This lid closes the battery space on a toy robot's back. A child must not open it without a tool, and its fastener must stay with it.

Lay the back flat at z = 0, with x = 0 in its middle and s running down from a line 4.7 mm below its top edge. The back is 42.6 mm wide, with a 1.3 mm wall. At the top is an opening 8.4 mm wide from s = 0.9 to 4.2. An M2 nut sits behind the wall at s = 49.5.

The cell, 32 × 25 × 6 mm and 9 g, lies on the back at s = 17.3 and needs 1 mm above it for padding. Its plug is at s = 32.6. These must stay usable: a switch lever at x −6.5, s 40.5, 4.5 mm high with 2 mm of travel; a USB-C mouth at x 4.2, s 40.7, 3.25 mm high; a lamp at x 11.5, s 41.2.

Each side of the back has a recess to x = 20.1, from s = 16.8 to 39. It is 6.6 mm deep, with a floor that slopes up to 3.2 mm at both ends. Make 200,000 yearly, with two mould slides at most.

A hook 8 mm wide goes into the upper opening, and one screw holds the lower end, so only one fastener has to be driven. The screw is a waisted M2. Its thread is turned once through a 1.75 mm hole and then can't fall out.

ABS, injection moulded, is tough enough for a lid that gets dropped. The plate is 38.8 × 54 mm and 3 mm high at the controls. There the switch lever stands 1.5 mm out and the USB mouth is nearly flush. Over the cell it rises to 8.2 mm, which gives a room 7 mm deep under a 1.2 mm roof.

Grips reach round both sides into the recesses. Their three grooves each would lock the piece in a plain mould, so two slides form them, which is the limit.

CAD program (CadQuery, mm):

```python
"""Battery cover."""

import math
import cadquery as cq

WALL = 1.3
RIB = 1.1
DRAFT = 0.8  # degrees
PIN_DRAFT = 0.6  # degrees, on bosses and in wells
COVE, ROOT = 0.6, 0.4  # radii of the inside corners between walls, and at the roots of ribs and bosses
WELL_D = 4.3
TUBE_D = WELL_D + 2 * RIB

SWITCH_AT, CELL_PLUG_AT, USB_AT, CHARGE_LAMP_AT = (-6.5, 40.5), (0, 32.6), (4.2, 40.7), (11.5, 41.2)  # (x, s)
USB_SIZE = (8.94, 3.26, 9.25)
CELL_PLUG_ROOM = (5.4, -2, 2.6)
NUT_S, HOOK_S, HOOK_W = 49.5, 1, 8
DOOR = (-19.4, 19.4, HOOK_S, 55)
DOOR_H, DOOR_HUMP, DOOR_HUMP_S, DOOR_EAR_S, DOOR_EAR_X = 3, 8.2, 36.3, (17, 37), 20.1
DOOR_THREAD_L = 2.3
DOOR_HOLE_D = 1.75
DOOR_SEAT = 3.7
CELL_SIZE, CELL_S, CELL_ROOM = (32, 25, 6), 17.3, 7  # 602530 pouch with its protection board


def rise(length, angle=DRAFT):
    return abs(length) * math.tan(math.radians(angle))


def pad(plane, limits, radius, start, end, draft=DRAFT, edge=0):
    """A rectangle (u0, u1, v0, v1) extruded from start to end, narrowing by the draft; edge rounds its top."""
    u0, u1, v0, v1 = limits
    sections = []
    for height, inset in ((start, 0), (end, rise(end - start, draft))):
        section = cq.Sketch().rect(u1 - u0 - 2 * inset, v1 - v0 - 2 * inset)
        if radius:
            section = section.vertices().fillet(radius - inset)
        sections.append(section.moved(cq.Location(((u0 + u1) / 2, (v0 + v1) / 2, height))))
    solid = cq.Workplane(plane).placeSketch(*sections).loft(ruled=True)
    return solid.faces(">Z").edges().fillet(edge) if edge else solid


def post(at, d, start, end):
    """A round boss or well, d across at its end and wider by the draft at its start."""
    return cone(at, d + 2 * rise(end - start, PIN_DRAFT), d, start, end)


def cone(at, d, tip, start, end):
    direction = cq.Vector(0, 0, math.copysign(1, end - start))
    return cq.Workplane(obj=cq.Solid.makeCone(d / 2, tip / 2, abs(end - start), cq.Vector(*at, start), direction))


def make_battery_cover():
    """Lies on z = 0, which is the robot's back; y runs down it and is the brief's s."""
    door = pad("XY", DOOR, 3, 0, DOOR_H, draft=2, edge=0.8)
    hump = pad("XY", (-19, 19, HOOK_S + 0.5, DOOR_HUMP_S + 1), 3, 1.5, DOOR_HUMP, draft=9, edge=1)
    door = door.union(hump)
    # the foot of the hump's side walls
    door = (
        door.faces(cq.selectors.BoxSelector((-30, -5, 4), (30, 60, 7)))
        .edges(cq.selectors.BoxSelector((-30, -5, 2.8), (30, 60, 3.1)))
        .fillet(ROOT)
    )

    # grooved grips that reach round the sides of the back
    ear = [
        (DOOR_EAR_S[0] + 0.8, 2.4),
        (DOOR_EAR_S[0] + 0.5, -3),
        (DOOR_EAR_S[0] + 4, -6.3),
        (DOOR_EAR_S[1] - 2.5, -6.3),
        (DOOR_EAR_S[1], -3),
        (DOOR_EAR_S[1] - 0.5, 2.4),
    ]
    profile = [
        (18, 0),
        (DOOR_EAR_X + 0.1, 0),
        (DOOR_EAR_X + 0.2, -7),
        (DOOR_EAR_X + 1.65, -7),
        (DOOR_EAR_X + 1.5, 0.2),
        (19.8, 2),
        (18, 2),
    ]
    grip = (
        cq.Workplane("XZ", origin=(0, 10, 0))
        .polyline(profile)
        .close()
        .extrude(-35)
        .intersect(cq.Workplane("YZ").polyline(ear).close().extrude(30))
    )
    for z in (-4.8, -2.9, -1):
        groove = (DOOR_EAR_S[0] + 5, DOOR_EAR_S[1] - 4, z - 0.5, z + 0.5)
        grip = grip.cut(pad("YZ", groove, 0.45, 24, DOOR_EAR_X + 1.1))
    door = door.union(grip).union(grip.mirror("YZ"))

    # Inside
    cell = (-CELL_SIZE[0] / 2 - 0.6, CELL_SIZE[0] / 2 + 0.6, CELL_S - 13.1, DOOR_HUMP_S - 1.2)
    plug = (-CELL_PLUG_ROOM[0], CELL_PLUG_ROOM[0], CELL_PLUG_AT[1], CELL_PLUG_AT[1] + CELL_PLUG_ROOM[2] + 0.6)
    door = (
        door.cut(pad("XY", cell, COVE + 0.2, -1, CELL_ROOM, edge=COVE))
        .cut(pad("XY", plug, 0.5, -1, 3.5))  # room for the cell's plug
        .cut(pad("XY", (-18, 18, DOOR_HUMP_S + 1.2, 53.6), 1.5, -1, DOOR_H - WALL, edge=COVE))
    )

    rib = pad("XY", (12.5, 17, CELL_S + 13, CELL_S + 14.2), 0, CELL_ROOM + 0.5, 2)
    hook = (
        cq.Workplane("YZ")
        .polyline([
            (HOOK_S + 1.4, 0),
            (HOOK_S, 0),
            (HOOK_S, -1.5),
            (HOOK_S - 1.3, -1.5),
            (HOOK_S - 1.3, -2.6),
            (HOOK_S + 1.35, -2.6),
        ])
        .close()
        .extrude(HOOK_W / 2, both=True)
    )
    nut_at = (0, NUT_S)
    door = (
        door.union(rib)
        .union(rib.mirror("YZ"))
        .union(post(nut_at, TUBE_D - 1.2, DOOR_H - 0.5, 0))
        .union(post(nut_at, TUBE_D, DOOR_H - 0.5, DOOR_SEAT + 1.6).faces(">Z").edges().fillet(0.4))
        .union(hook)
    )

    # the screw's well, its hole with a lead-in chamfer, and the room for its thread
    door = (
        door.cut(post(nut_at, WELL_D, DOOR_SEAT + 2, DOOR_SEAT))
        .cut(cq.Workplane("XY", origin=(0, NUT_S, 0)).circle(DOOR_HOLE_D / 2).extrude(DOOR_SEAT))
        .cut(cone(nut_at, DOOR_HOLE_D + 0.4, DOOR_HOLE_D, DOOR_SEAT, DOOR_SEAT - 0.2))
        .cut(post(nut_at, 2.6, -1, DOOR_THREAD_L + 0.2))
    )

    switch = (SWITCH_AT[0] - 2.4, SWITCH_AT[0] + 2.4, SWITCH_AT[1] - 1.1, SWITCH_AT[1] + 1.7)
    usb = (
        USB_AT[0] - USB_SIZE[0] / 2 - 0.4,
        USB_AT[0] + USB_SIZE[0] / 2 + 0.4,
        USB_AT[1] - USB_SIZE[1] / 2 - 0.35,
        USB_AT[1] + USB_SIZE[1] / 2 + 0.7,
    )
    return (
        door.cut(pad("XY", switch, 0.5, 5, 0))
        .cut(post(CHARGE_LAMP_AT, 1.8, 5, 0))
        .cut(pad("XY", usb, 1.4, 5, 0))
    )


result = make_battery_cover()
```
